In a baby nail clipper, a small post ties two spring jaws to the lever that closes them. Take the lower jaw's outer face as the datum and measure along the post.

- It passes through both jaws by 3.15 mm holes and must swivel freely by half a turn. The stack is 6.4 mm at rest, up to 6.8 mm open and 5.3 mm shut.
- The lower jaw is flat for only 2.5 mm from the axis toward its edge, and the post pulls on that flat.
- A 1.5 mm cross pin sits at 8.4 mm and turns in the post.
- The lever's fork is 3.3 mm wide and swings over the post's end. Stay within 3 mm of the pin's axis there.
- Pull: 175 N in the hardest cut.
- Fingers touch the end at the lower jaw; it may stand at most 1.2 mm off that jaw's face.
- Damp bathroom, 200,000 a year.

The post is cold headed from 420 stainless wire, then cross-drilled and hardened so that the pin doesn't gall in it. A 3 mm shank leaves 0.15 mm of play in the jaws, enough to swivel, and 0.3 mm in the fork. The head is 5 mm across, which uses the whole flat on the jaw, and 0.9 mm high with a 0.4 mm rounded rim for the fingers.

The pin's hole is 1.6 mm, at 8.4 mm from the head. It leaves 2.5 mm² of steel beside it, so 175 N gives 70 MPa. The shank ends 2 mm beyond the pin's axis. Its corner is then at most 2.5 mm from that axis, and the lever clears it. The end is rounded and has a shallow cup.

The part in FreeCAD (millimetres):

```python
"""Post."""

import FreeCAD as App
import Part
from FreeCAD import Vector

HEAD_Z = 3.2
PIN_H = 2
POST_D, POST_R, CUP_D, CUP_H = 3, 0.4, 1.9, 0.3
POST_L, POST_HEAD_D, POST_HEAD_H = 10.4, 5, 0.9
PIN_HOLE = 1.6
PIN_Z = HEAD_Z + PIN_H

head = Part.makeCylinder(POST_HEAD_D / 2, POST_HEAD_H, Vector(0, 0, -POST_HEAD_H))
cup = Part.makeCone(
    (CUP_D - CUP_H) / 2, CUP_D / 2, CUP_H, Vector(0, 0, POST_L - CUP_H)
)
pin_hole = Part.makeCylinder(
    PIN_HOLE / 2, 2 * POST_D, Vector(-POST_D, 0, HEAD_Z + PIN_Z), Vector(1, 0, 0)
)

post = Part.makeCylinder(POST_D / 2, POST_L).fuse(head).removeSplitter()
end_edges = [
    e
    for e in post.Edges
    if min(abs(e.CenterOfMass.z - z) for z in (-POST_HEAD_H, POST_L)) < 1e-4
]
post = post.makeFillet(POST_R, end_edges)
post = post.cut(cup).cut(pin_hole)

result = post
Part.show(result)
```
